A robot's turret is a drum of 172 mm radius, open at the top over its rear part so that a motor can be fitted, and this part closes the opening against coolant mist. Measured from the drum's axis and the flat rim that the part sits on, with x to the rear, the rim is 8 mm wide, the drum's fixed front half begins in a step at x = -33 and rises 18 mm at its edge and 23 at the axis, a ledge 7.5 mm wide at the step's foot closes the rim along the front, and three M5 threads lie on a radius of 158 at -90°, 0° and 90°, in 18 mm round bosses flush with the rim. The motor's 130 mm square body rises 8 mm above the rim and its 100 mm round cap 47 mm, both centred at (71, 50), and the body is turned by 35° and has its corners notched by 22 mm; 300 are needed a year, and fitters will lean on them.

The part has to carry on the drum's shape and still clear a tall motor cap at one side. I make it a half lid with a round hump over the cap, so only the hump is high. Inside, the hump is 51 mm above the rim, which leaves 4 mm over the cap and about 5 round it.

A shape like this, 5 mm thick with a deep local hump, suits a sand casting in A356. Pressing it would need a costly tool for 300 a year. The walls have 1 to 2° of draft, and the front face stands 1 mm clear of the step at its foot, so the as-cast face needs no machining. Only the seat is faced, to take sealant.

Three round pillars inside carry the screws down to the rim. Each has 12 mm of metal under the head and a 10 mm counterbore, so the heads lie about flush and nothing catches a sleeve.

The model, in CadQuery:

```python
"""Turret cover. The origin lies on the drum's axis, 338 mm below the rim that the cover sits on."""

import math
import cadquery as cq

DRAFT = 2  # degrees on cast walls
STOCK = 3  # on cast faces that are machined
DRUM_RADIUS = 172
DRUM_TOP = 356
DRUM_EDGE = 17
DRUM_CROWN = 5
COVER_FRONT, COVER_SEAT = -34, 338  # the cover's front face begins 2 mm behind this x; z of the rim
HUMP_RADIUS, HUMP_TOP = 61, 394
J1_CENTRES, J1_MOTOR_ANGLE = 87, 35  # where the J1 motor stands
COVER_GRIP = 12
COVER_WALL = 5  # the cover lies on a closed, machined seat with a film of sealant


def polar(radius, degrees):
    return radius * math.cos(math.radians(degrees)), radius * math.sin(math.radians(degrees))


COVER_SCREWS = [polar(158, angle) for angle in (-90, 0, 90)]
HUMP_X, HUMP_Y = polar(J1_CENTRES, J1_MOTOR_ANGLE)


def spun(profile, edge):
    """A body of revolution about z, from four corners (r, z); the upper outer one is rounded."""
    sketch = cq.Sketch().polygon([*profile, profile[0]]).vertices("not (<X or <Y)").fillet(edge)
    return cq.Workplane("XZ").placeSketch(sketch).revolve(360, (0, 0, 0), (0, 1, 0))


def drum(bottom_radius, bottom, inset=0):
    """The turret's drum with its crowned top, or the room inside it, cut off by the drafted front."""
    body = spun(
        [
            (0, bottom),
            (bottom_radius, bottom),
            (DRUM_RADIUS - inset, DRUM_TOP - inset),
            (0, DRUM_TOP + DRUM_CROWN - inset),
        ],
        DRUM_EDGE - inset,
    ).rotate((0, 0, 0), (0, 0, 1), 180)  # the seam lies away from the hump
    tilt = math.radians(DRAFT)
    front = cq.Plane(
        origin=(COVER_FRONT + 2 + inset, 0, COVER_SEAT),
        xDir=(0, 1, 0),
        normal=(math.cos(tilt), 0, -math.sin(tilt)),
    )
    return body.intersect(cq.Workplane(front).rect(800, 800).extrude(400))


def hump(radius, height, top, edge):
    """A drafted round boss over the J1 motor, of that radius at its top."""
    foot = radius + height * math.tan(math.radians(DRAFT))
    profile = [(0, top - height), (foot, top - height), (radius, top), (0, top)]
    return spun(profile, edge).translate((HUMP_X, HUMP_Y, 0))


# The outer skin, with a fillet where the hump meets the crowned top
reach = HUMP_RADIUS + 5
skin = (
    drum(DRUM_RADIUS + 0.5, COVER_SEAT - STOCK)
    .union(hump(HUMP_RADIUS - 1, HUMP_TOP - DRUM_TOP + 8, HUMP_TOP, 14))
    .edges(
        cq.selectors.BoxSelector(
            (HUMP_X - reach, HUMP_Y - reach, DRUM_TOP - 1),
            (HUMP_X + reach, HUMP_Y + reach, DRUM_TOP + DRUM_CROWN + 1),
            boundingbox=True,
        )
    )
    .fillet(5)
)

# The room inside, less the bosses for the screws
room = drum(DRUM_RADIUS - COVER_WALL + 0.6, COVER_SEAT - 5, COVER_WALL).union(
    hump(HUMP_RADIUS - 1 - COVER_WALL, HUMP_TOP - COVER_SEAT, HUMP_TOP - COVER_WALL, 9)
)
for x, y in COVER_SCREWS:
    room = room.cut(
        cq.Solid.makeCone(
            10,
            10 + 30 * math.tan(math.radians(DRAFT)),
            30,
            cq.Vector(x, y, COVER_SEAT - 6),
            cq.Vector(0, 0, 1),
        )
    )

# The seat is faced off, then the screw holes are drilled and counterbored
seat_stock = cq.Workplane("XY", origin=(0, 0, COVER_SEAT)).circle(400).extrude(-2 * STOCK)
result = (
    skin.cut(room)
    .cut(seat_stock)
    .copyWorkplane(cq.Workplane("XY", origin=(0, 0, COVER_SEAT + 20)))
    .pushPoints(COVER_SCREWS)
    .cboreHole(5.5, 10, 20 - COVER_GRIP)
)
```
